Please design the pinion that drives a servo's output wheel; it has the hardest-worked teeth in the gearbox. It turns on a fixed, hardened 1.2 mm pin at up to 350 rpm in grease.

With z = 0 at its lower end, which rests on another gear:
- its own steel wheel lies from z 0.1 to 1.3, and its hole can be splined to suit your teeth, 2.7 mm across the bottoms of its grooves;
- the output wheel lies from z 1.65 to 4.65, on an axis 5.85 mm away, with 31 teeth, module 0.3, profile shift -0.5, case-hardened;
- the cover's boss is at z 5.0, and some end play is needed below it.

Stall torque here is 0.17 N m, putting 127 N on the output wheel. That wheel is lowered into mesh from above. Build rate is 100,000 a year.

The load decides the material. 127 N on a 3 mm face makes about 2,230 MPa at the flanks, close to the 2,400 MPa that a hard case stands briefly. So it is 16MnCr5, hobbed soft and then case-hardened.

Eight teeth complete the 39 that the centre distance allows. A shift of +0.5 limits undercut and keeps 0.365 mm of rim round the 1.22 mm bore.

The length is 4.85 mm, which covers the whole output wheel and leaves 0.15 mm of end play. A 0.2 mm chamfer at the top guides that wheel in, and it begins where the working face ends.

The lower 1.3 mm is turned down and ground to 2.72 mm for the press. At this torque a smooth press on so small a stub could slip. The tooth gaps therefore run on through the stub, and the wheel's splined hole drives on their flanks.

The model, in build123d:

```python
"""Top pinion."""

import math
from build123d import *

MODULE = 0.3  # as the output wheel's
PRESSURE_ANGLE = 20
SHIFT = 0.5  # plus on the pinions, minus on the wheels
BACKLASH = 0.01  # off the teeth of the pinions and of the output wheel
TOPPING = 0.1  # off the pinions' diameter, to keep a land on the tips
PINION_TEETH = 8
BOTTOM_FACE = 0.5
CENTRE_FACE = 1.2
TOP_FACE = 1.2
OUTPUT_FACE = 3
WHEEL_GAP = 0.35  # between wheels that overlap
END_PLAY = 0.15  # below the cover's boss
RUNNING_PLAY = 0.02  # on the diameter
TOP_HOLE = 2.7  # splined to the stub's teeth
PRESS = 0.02  # interference of the stub, on the diameter
BREAK = 0.1  # chamfer on small turned edges; a stub stands out of its wheel by as much
TOOTH_LEAD = 0.2  # chamfer where a wheel slides into mesh
BOTTOM_Z = 14.85
CENTRE_Z = BOTTOM_Z + BOTTOM_FACE + WHEEL_GAP
TOP_Z = CENTRE_Z + CENTRE_FACE + WHEEL_GAP
OUTPUT_Z = TOP_Z + TOP_FACE + WHEEL_GAP
CAM_Z = OUTPUT_Z + OUTPUT_FACE
GEAR_CEILING = CAM_Z + WHEEL_GAP
TOP_PINION_L = GEAR_CEILING - END_PLAY - TOP_Z + BREAK
PIN_D = 1.2
PIN_BORE = PIN_D + RUNNING_PLAY


def polar(radius, angle):
    return radius * math.cos(math.radians(angle)), radius * math.sin(math.radians(angle))


def pinion_d(teeth):
    return MODULE * (teeth + 2 + 2 * SHIFT) - TOPPING


def tooth_gaps(teeth, shift, tip_d, backlash=BACKLASH):
    """The gaps of an involute gear that has a tooth on +X."""
    pitch_r = MODULE * teeth / 2
    alpha = math.radians(PRESSURE_ANGLE)
    base_r = pitch_r * math.cos(alpha)
    root_r = pitch_r - MODULE * (1.25 - shift)
    half_tooth = (math.pi / 2 + 2 * shift * math.tan(alpha) - backlash / MODULE) / teeth

    def flank(r):
        roll = math.acos(min(1, base_r / r))
        return polar(r, math.degrees(math.pi / teeth - half_tooth - (math.tan(alpha) - alpha) + (math.tan(roll) - roll)))

    foot_r, end_r = root_r + 0.45 * MODULE, tip_d / 2 + BACKLASH
    upper = [flank(foot_r + (end_r - foot_r) * k / 5) for k in range(6)]
    lower = [(x, -y) for x, y in upper]
    with BuildSketch() as gap:
        with BuildLine():
            Spline(*upper)
            Polyline(upper[-1], (end_r + MODULE, 0), lower[-1])
            Spline(*lower)
            if shift > 0:
                # The hob leaves a pinion's root deep at its sides, where the wheel's tips pass
                foot_x, foot_y = upper[0]
                corner_x = root_r - (foot_x - root_r) / 6
                Bezier(upper[0], (corner_x, foot_y), (corner_x, -foot_y), lower[0], weights=[1, 2, 2, 1])
            else:
                ThreePointArc(upper[0], (root_r, 0), lower[0])
        make_face()
    with BuildSketch() as gaps:
        with PolarLocations(0, teeth, start_angle=180 / teeth):
            add(gap.sketch)
    return gaps.sketch


teeth = PINION_TEETH
length = TOP_PINION_L
face = TOP_FACE
hole = TOP_HOLE
bore = PIN_BORE
rivet_d = 0

tip_d = pinion_d(teeth)
stub_r, tip_r, shoulder = (hole + PRESS) / 2, tip_d / 2, face + BREAK
stub_end = [(rivet_d / 2, 0), (rivet_d / 2, BREAK)] if rivet_d else [(stub_r - BREAK, 0)]
with BuildPart() as gear:
    with BuildSketch(Plane.XZ):
        Polygon((bore / 2, BREAK), (bore / 2 + BREAK, 0), *stub_end, (stub_r, BREAK), (stub_r, shoulder), (tip_r, shoulder),
                (tip_r, length - TOOTH_LEAD), (tip_r - TOOTH_LEAD, length), (bore / 2, length), align=None)
    revolve()
    extrude(tooth_gaps(teeth, SHIFT, tip_d), length, dir=(0, 0, 1), mode=Mode.SUBTRACT)

result = gear.part
```
